This beam carries two of the four latches that hold a stack of pallets in the air. Four per plant, 20 a year.

It spans two posts of 70 mm square tube whose facing sides are 970 mm apart, and is welded between them. Its top must lie 980 mm above the floor. A side panel, whose top edge is at 927, is welded to its stack-side face, in line with the posts' inner faces.

Measured from mid-span, the latch units stand on top at −270 and +390 mm. Each is pulled down by two M12 bolts, 44 mm apart along the beam, that come up from below.

The stack weighs 500 kg. If it rocks onto two latches, one latch takes 2,453 N, acting up to 115 mm inboard of the beam's centreline. The bolts must stay tight through years of such loading.

The load bends the beam and also twists it, which calls for a closed section. I use the posts' own size, 70 x 70 x 4 tube in S235, sawn to 970 mm, so the faces line up for welding.

The latch at −270 is the worse one: 2,453 × 215 × 755 / 970 = 410 N m. Across the bolt holes the section modulus is about 15,600 mm³, which gives 26 MPa. The twist, 2,453 N × 115 mm = 282 N m, adds about 8 MPa of shear.

Bolts tightened through a plain tube would squash its walls and then work loose. The four holes are therefore 20 mm, drilled through both walls, to take welded-in sleeves around the M12 bolts. They lie at −292, −248, +368 and +412 mm.

A 6 mm hole in the underside lets out air during welding.

CAD program (build123d, mm):

```python
"""Latch beam. It lies along z, with y up; the origin is the tube's centre at mid-span, 945 mm above the floor."""

from build123d import *

BOTH = (-1, 1)
VENT = 6  # lets the air out of a tube that is welded shut
TUBE, TUBE_WALL = 70, 4
POST_X = 520
INNER_X = POST_X - TUBE / 2
SLEEVE_D = 20
LATCH_X = (-270, 390)  # from mid-span; the beam across the stack is the same part, turned half round
BLOCK_SCREW_X = 22
X, Y, Z = Vector(1, 0, 0), Vector(0, 1, 0), Vector(0, 0, 1)


def facing(way, x, y, z, across=None):
    """A place whose z axis points along way."""
    return Location(Plane((x, y, z), x_dir=across or (Z.cross(way) if abs(way.Z) < 0.5 else X), z_dir=way))


def box_tube(w, h, wall, length, start=None):
    """A length of cold-formed tube along z, centred unless it has a start."""
    with BuildPart() as tube:
        with BuildSketch(Plane.XY.offset(-length / 2 if start is None else start)):
            RectangleRounded(w, h, 2 * wall)
            RectangleRounded(w - 2 * wall, h - 2 * wall, wall, mode=Mode.SUBTRACT)
        extrude(amount=length)
    return tube.part


with BuildPart() as beam:
    add(box_tube(TUBE, TUBE, TUBE_WALL, 2 * INNER_X))
    with Locations(*[facing(Y, 0, 0, x + side * BLOCK_SCREW_X) for x in LATCH_X for side in BOTH]):
        Hole(SLEEVE_D / 2, TUBE)
    with Locations(facing(-Y, 0, -TUBE / 2, 0)):
        Hole(VENT / 2, 2 * TUBE_WALL)

result = beam.part
```
